- Anchors a cap's tether to the neck of a hydraulic test point, free to turn all round.
- Datum: the test point's axis and the top of its hexagon, 22 mm across flats.
- The neck above is 13 mm, widening to 15.4 mm at its foot, with a 14.6 mm bead.
- It goes on from above, over a 16 mm thread, before a rubber ring is fitted 4.6 mm above the hexagon. The ring stands 17.9 mm across and must then keep the part on.
- The cap's mouth comes down to 4.5 mm above the hexagon.
- The tether ends in a loop of 1.2 mm wire, 3 x 7 mm inside, which must hang outside the hexagon's flats.
- A hand may tug the tether with 20 N.
- Rain, oil, 100 °C.
- One per test point, 50,000 a year.

Thread and rubber ring leave a narrow window for the main hole. At 16.1 mm it passes the 16 mm thread, yet the 17.9 mm ring overlaps it by 0.9 mm a side. How hard a tug the rubber withstands needs a test.

A flat plate does the job, pierced and blanked from hard-rolled 301 stainless strip and tumbled to take off the burrs. It needs no plating. At 0.6 mm thick it lies low on the hexagon, with 3.9 mm of free lift under the cap.

The outline is a teardrop, 20.8 mm round the neck and 7.4 mm at the ear. The 3.2 mm ear hole sits 14.1 mm from the main one. When the plate is centred, its near edge is 12.5 mm out, past the flats at 11 mm. The narrowest web is 2.1 mm, over three thicknesses, so it blanks cleanly.

CAD program (OpenSCAD, mm):

```openscad
// Body tab.

$fn = 96;

TAB_T = 0.6;
BODY_TAB = [20.8, 16.1, 7.4, 3.2, 14.1]; // slips over the thread; the anti-vibration ring then keeps it on the neck

// A teardrop plate with a hole at each end.
module tab(outside, hole, ear, ear_hole, reach) {
    linear_extrude(TAB_T)
        difference() {
            hull() {
                circle(d = outside);
                translate([reach, 0]) circle(d = ear);
            }
            circle(d = hole);
            translate([reach, 0]) circle(d = ear_hole);
        }
}

tab(BODY_TAB[0], BODY_TAB[1], BODY_TAB[2], BODY_TAB[3], BODY_TAB[4]);
```
